This double gear is the middle one of three between motor and wheel in a robot vacuum's drive. The drive needs 100,000 a year.

- Heights are measured from the gear case's outer face. The case floor is at 1.8 mm and the cover at 12.2.
- It turns on a fixed, hardened steel pin of 2 mm.
- Driven by a 12-tooth nylon pinion, module 0.6, shift +0.3, 12.6 mm away, at heights 5.9 to 11.9.
- Drives a 35-tooth glass-filled nylon wheel, module 0.6, shift -0.3, 14.1 mm away, at heights 2.3 to 5.9.
- The driving gear also has a wheel of 7.9 mm tip radius at heights 2.3 to 5.9. The driven gear has a pinion of 4.3 mm tip radius at 5.9 to 11.9. Neither may be touched.
- Two of the cover's screw bosses, one on each side, come within 9.45 mm of the pin's axis from height 9 up. They may not be touched either.
- About 760 rpm in use; 0.067 N m at the motor's peak.
- Greased once, and quiet.

The centre distances settle the teeth. 2 x 12.6 / 0.6 is 42, less 12 leaves a wheel of 30. 2 x 14.1 / 0.6 is 47, less 35 leaves a pinion of 12. Their shifts mirror those of their mates, -0.3 on the wheel and +0.3 on the pinion, which keeps the distances and thickens the small teeth.

Both mates are nylon, so this gear is acetal: unlike plastics wear less on each other. The glass in the driven wheel does scour acetal, though, and grease only slows that, so the pinion's wear remains a risk. Before the series starts, some greased drives must run for a robot's full life under load, and their pinions' teeth be measured for wear. At peak the pinion carries 0.067 / 0.0036 = 19 N over 3.6 mm of mesh, or about 29 MPa with a form factor of 0.3.

It is moulded in one piece, with the wheel at heights 6.4 to 11.9, clear of both neighbouring wheels below. The wheel's web is sunk 2.7 mm to even out the wall. Collars of 3.8 mm diameter take the thrust and leave 0.3 mm of end play. The bore is 2.15 mm.

The wheel's tips, at 9 + 0.6 x 0.6 = 9.36 mm radius, pass the cover's two nearest screw bosses by only 0.09 mm. The bore lets the gear shift by 0.075 mm, so with moulding tolerances it can rub there and be heard. The cover's designer is therefore asked to cut these bosses back to 9.7 mm from the pin's axis, which gives a gap of 0.34 mm and leaves them about 0.8 mm of wall. The gear keeps its full teeth: 0.25 mm off their tips would lower the contact ratio with the driving pinion from about 1.35 to 1.0.

The model, in CadQuery:

```python
"""Second gear."""

import math
import cadquery as cq

THIN = 1.8
ARM_W = 14.0
WHEEL_MODULE = 0.6
WHEEL_STAGES = ((11, 25), (12, 30), (12, 35), (12, 37))
SHIFT = 0.3
BACKLASH = 0.08
GEAR_LOW = (2.3, 5.9)  # the two planes of teeth
GEAR_HIGH = (6.4, 11.9)
WEB_HIGH = GEAR_HIGH[1] - 2.7  # the sunk face of the wheel
COLLAR_D = 3.8  # the gears' thrust collars; their gates lie outside these


def polar(r, angle):
    return r * math.cos(math.radians(angle)), r * math.sin(math.radians(angle))


def tooth_outline(z, teeth, module, shift, phase=0.0):
    """Involute teeth of 20 degrees; one tooth points along phase."""
    pitch, pressure = module * teeth / 2, math.radians(20)
    base, tip, root = pitch * math.cos(pressure), pitch + module * (0.9 + shift), pitch - module * (1.2 - shift)
    thick = module * (math.pi / 2 + 2 * shift * math.tan(pressure)) - BACKLASH
    mid = (max(root, base) + tip) / 2 - 0.15 * module

    def involute(a):
        return math.tan(a) - a

    def half(r):
        return math.degrees(thick / (2 * pitch) + involute(pressure) - involute(math.acos(min(base / r, 1))))

    def at(r, side, n):
        return polar(r, phase + 360 * n / teeth + side * half(r))

    outline = cq.Workplane("XY", origin=(0, 0, z)).moveTo(*at(root, -1, 0))
    for k in range(teeth):
        outline = (
            outline.threePointArc(at(mid, -1, k), at(tip, -1, k))
            .lineTo(*at(tip, 1, k))
            .threePointArc(at(mid, 1, k), at(root, 1, k))
        )
        if k < teeth - 1:
            outline = outline.lineTo(*at(root, -1, k + 1))
    return outline.close()


PIN_D = 2.0
stage = 1

wheel, pinion = WHEEL_STAGES[stage][1], WHEEL_STAGES[stage + 1][0]
web = WHEEL_MODULE * wheel / 2 - 2.3

wheel_teeth = tooth_outline(GEAR_HIGH[0], wheel, WHEEL_MODULE, -SHIFT, 180 + 180 / wheel).extrude(GEAR_HIGH[1] - GEAR_HIGH[0])
pinion_teeth = tooth_outline(GEAR_LOW[0], pinion, WHEEL_MODULE, SHIFT).extrude(GEAR_HIGH[0] - GEAR_LOW[0])
collar = cq.Workplane("XY", origin=(0, 0, THIN + 0.15)).circle(COLLAR_D / 2).extrude(ARM_W - 2 * (THIN + 0.15))
recess = cq.Workplane("XY", origin=(0, 0, WEB_HIGH)).circle(web).circle(6 / 2).extrude(ARM_W - WEB_HIGH)
bore = cq.Workplane("XY").circle((PIN_D + 0.15) / 2).extrude(ARM_W)

result = wheel_teeth.union(pinion_teeth).union(collar).cut(recess).cut(bore)
```
